Users turn the screw of a small flaring press with this sliding cross handle. It passes through a 7.3 mm hole in the screw's 14.5 mm round head, countersunk to 10 mm on both sides, and must slide freely but never come out, even if its end caps are lost. The caps are soft vinyl, 6.5 mm in bore and 18.5 mm deep, add 1.8 mm at each end, and stop the slide when their mouths reach the countersink, 6.4 mm from the screw's axis. Hands pushing 100 N at each end must give 10 N m. With the handle slid right over, 150 N on its far end must not bend it for good. Over the caps it has to fit a 140 mm case. It is handled in damp workshops, and 50,000 are made each year.

Hands about 50 mm from the axis give the 10 N m, so I make the rod 122 mm long, or 125.6 mm over the caps. Slid right over, its end is 97 mm from the axis and 91 mm from the edge of the bore. There 150 N gives 13.7 N m, which is 406 MPa in a 7 mm rod. Cold-drawn C45 yields at 565 MPa and needs no heat treatment; a 6 mm rod would reach 645 MPa.

The rod is cut from drawn stock with 0.3 mm of play in the hole, chamfered 1 mm so that the caps start easily, tumbled and nickel plated.

To keep it captive, two ears are pinched up 8 mm from each end, 8.4 mm across, which the hole cannot pass. They are formed once the rod is through the head. Pinching breaks the plating there, but the caps cover it.

The part in CadQuery (millimetres):

```python
"""Handle rod. Two ears are pinched up near each end once the rod is through the head."""

import cadquery as cq

ROD_D, ROD_LEN, ROD_CHAMFER = 7, 122, 1
EAR_FROM_END, EAR_SPAN, EAR_D, EAR_T, DENT_DEPTH = 8, 8.4, 4, 1.6, 0.7  # wider than the cross hole
pinched = True

ear_pitch = ROD_LEN - 2 * EAR_FROM_END
rod = cq.Workplane("XY").cylinder(ROD_LEN, ROD_D / 2).edges("%CIRCLE").chamfer(ROD_CHAMFER)
if pinched:
    dents = (
        cq.Workplane("YZ")
        .rarray(ROD_D - 2 * DENT_DEPTH + EAR_D, ear_pitch, 2, 2)
        .circle(EAR_D / 2)
        .extrude(ROD_D, both=True)
    )
    ears = (
        cq.Workplane("YZ")
        .rarray(EAR_SPAN - EAR_D, ear_pitch, 2, 2)
        .circle(EAR_D / 2)
        .extrude(EAR_T / 2, both=True)
    )
    rod = rod.cut(dents).union(ears)

result = rod
```
